Wanted: the fixed rail of an undriven roller guide that lies on a machine bed. Heights are from its underside, widths from its centre plane.

- It holds two hardened 12 mm rods without play, axes at ±37.5, height 20. Grooved rollers run on them from outside, and their rims reach in to ±41.7.
- The carriage's end plates wrap round the rail with an opening 81.2 wide and 40.6 high.
- An end cap at each end, 6 mm thick, takes four M6 screws at ±32, heights 8 and 32.
- M6 slot nuts from the bed hold the rail down. They must go in with the caps on.
- The carriage is 226 long and needs at least 150 of stroke. With its caps the rail may be 460 long.
- It carries 110 kg, centred, in workshop dust.
- 600 a year.

Rods, slot nuts and cap screws all want features along the length or at the ends, which suits an extrusion in 6063-T6, anodised. At 80 × 40 the section clears the end plates by 0.6 mm. Sawn to 400 mm, it gives 174 mm of stroke.

The rods are laid into open side seats, and the lips are rolled over them from end to end. The mouth closes to 10.9 mm, so a 12 mm rod stays in, yet 3.5 mm of it stands out for the rollers.

Two 23 × 23 voids take out weight and leave a 6 mm web in the middle. Two base slots with 7 mm mouths, at ±18, take the slot nuts. A window 11.2 × 24 near each end of each slot lets nuts drop in from below.

The four end ports are extruded at 5 mm and tapped M6, 14 deep. A shallow groove runs along the top.

The model, in CadQuery:

```python
"""C rail."""

import cadquery as cq

BOTH = (-1, 1)
CORE = {6: 5}
EDGE_R = 2  # outer corners of the extrusions
SLOT_MOUTH, SLOT_LIP, SLOT_WIDE, SLOT_DEEP = 7, 2, 11, 6.5  # M6 slot nuts
WINDOW_W, WINDOW_LONG, WINDOW_DEEP, WINDOW_R = SLOT_WIDE + 0.2, 24, 4, 3  # slot nuts drop into the base slots here
WINDOW_FROM_END = 20
RAIL_W, RAIL_H, LENGTH = 80, 40, 400
ROD, ROD_Z = 12, 20
ROLLER_X, ROLLER_REACH = 59.25, 21.75
ROD_X = ROLLER_X - ROLLER_REACH
C_PORTS = [(sx * 32, ROD_Z + sz * 12) for sx in BOTH for sz in BOTH]  # M6 end ports
C_PORT_THREAD = 14
C_BASE_SLOT_X = 18
GROOVE_W, GROOVE_FLOOR, GROOVE_DEEP = 9, 4, 3
VOID_X, VOID_Z, VOID_W, VOID_H, VOID_R = 14.5, 22, 23, 23, 3


def end_plane(end=1):
    return cq.Workplane("XZ", origin=(0, end * LENGTH / 2, 0))


def pair(x, z):
    return [(-x, z), (x, z)]


# The rods are laid into the open extruded seats; then the proud lips are rolled over flush, and grip them from end to end.
rod_seats = end_plane().pushPoints(pair(ROD_X, ROD_Z)).circle(ROD / 2).extrude(LENGTH)

groove = (
    end_plane()
    .polyline([
        (GROOVE_FLOOR / 2, RAIL_H - GROOVE_DEEP),
        (GROOVE_W / 2, RAIL_H),
        (-GROOVE_W / 2, RAIL_H),
        (-GROOVE_FLOOR / 2, RAIL_H - GROOVE_DEEP),
    ])
    .close()
    .extrude(LENGTH)
)

slot_mouths = (
    end_plane()
    .pushPoints(pair(C_BASE_SLOT_X, 0))
    .rect(SLOT_MOUTH, 2 * SLOT_LIP + 1)
    .extrude(LENGTH)
)
t_slots = (
    end_plane()
    .pushPoints(pair(C_BASE_SLOT_X, (SLOT_LIP + SLOT_DEEP) / 2))
    .rect(SLOT_WIDE, SLOT_DEEP - SLOT_LIP)
    .extrude(LENGTH)
    .edges("|Y")
    .fillet(0.8)
    .union(slot_mouths)
)

voids = (
    end_plane()
    .pushPoints(pair(VOID_X, VOID_Z))
    .rect(VOID_W, VOID_H)
    .extrude(LENGTH)
    .edges("|Y")
    .fillet(VOID_R)
)

ports = end_plane().pushPoints(C_PORTS).circle(CORE[6] / 2).extrude(LENGTH)

nut_windows = (
    cq.Workplane("XY")
    .rarray(2 * C_BASE_SLOT_X, LENGTH - 2 * WINDOW_FROM_END, 2, 2)
    .rect(WINDOW_W, WINDOW_LONG)
    .extrude(WINDOW_DEEP)
    .edges("|Z")
    .fillet(WINDOW_R)
)

rail = (
    cq.Workplane("XY")
    .box(RAIL_W, LENGTH, RAIL_H, centered=(True, True, False))
    .edges("|Y")
    .fillet(EDGE_R)
    .cut(rod_seats)
    .cut(groove)
    .cut(t_slots)
    .cut(voids)
    .cut(ports)
)

# Threads in the extruded ports, from both ends.
for end in BOTH:
    rail = rail.cut(end_plane(end).pushPoints(C_PORTS).circle(6 / 2).extrude(end * C_PORT_THREAD))

result = rail.cut(nut_windows)
```
